- Fixes a toy propeller's sheet hub to its shaft, and finishes the top where everyone sees it.
- Hub: a 0.25 mm steel dome with a 3.6 mm centre hole. Its top is flat over 8.4 mm, and openings for the blades begin 8.4 mm from the axis.
- Shaft: 2 mm steel wire, knurled near its end. The end comes level with the hub's top face.
- The figure's hat begins 9.8 mm below the hub's top.
- The hub must run square to the shaft at up to 1,500 rpm.
- Torque is 1.1 N mm at most. Lifting the toy by its propeller pulls with 1.2 N.
- Bench assembly with a hand press; no solder or glue.
- 30,000 a year.

A 0.25 mm sheet can't hold itself square on a 2 mm wire. The bush gives it 3.4 mm of grip along the shaft (a 4 mm bore, less the 0.3 mm chamfers at its mouth and on the wire's end) and a broad seat.

Brass C260 is headed cold, flows well enough to be staked, and needs no coating on the visible cap. The cap is 7.5 mm across and 1.6 mm high, with a rounded edge. It sits on the hub's flat and stays clear of the blades' openings. The 3.6 mm shank goes through the hole, and a ring of it is staked out to 4.6 mm under the sheet, which clamps the hub against the cap.

The bore is blind, so the wire's end is hidden and the cap's floor stops it level with the hub. At 1.98 mm it is 0.02 mm under the wire, and the knurl bites into the brass. A 0.3 mm chamfer leads the shaft in.

The part in OpenSCAD (millimetres):

```openscad
// Hub bush.

$fn = 96;

TIN = 0.25;  // printed tinplate
WIRE = 2;  // axles and shafts
WIRE_POINT = 0.3;  // the chamfer at their ends
CAP_D = 7.5;
CAP_H = 1.6;
BUSH_D = 3.6;
BUSH_L = 4;
BUSH_STAKE = 4.6;
BUSH_BORE = WIRE - 0.02;  // the knurl bites into it
turned = true;

ring = 0.6;
longer = turned ? 0 : ring * (pow(BUSH_STAKE, 2) - pow(BUSH_D, 2)) / (pow(BUSH_D, 2) - pow(BUSH_BORE, 2));
cap_fillet = 0.4;
eps = 0.01;

module cap() {
    rotate_extrude()
        intersection() {
            offset(r = cap_fillet) offset(delta = -cap_fillet)
                square([CAP_D, 2 * CAP_H], center = true);
            square([CAP_D, 2 * CAP_H]);
        }
}

module bore() {
    translate([0, 0, -2 * BUSH_L])
        cylinder(d = BUSH_BORE, h = 2 * BUSH_L);
    translate([0, 0, -BUSH_L - longer - eps])
        cylinder(r1 = BUSH_BORE / 2 + WIRE_POINT + eps, r2 = BUSH_BORE / 2, h = WIRE_POINT + eps);
}

module bush() {
    difference() {
        union() {
            cap();
            translate([0, 0, -BUSH_L - longer])
                cylinder(d = BUSH_D, h = BUSH_L + longer + eps);
            if (turned)
                translate([0, 0, -TIN - ring])  // staked under the hub
                    cylinder(d = BUSH_STAKE, h = ring);
        }
        bore();
    }
}

bush();
```
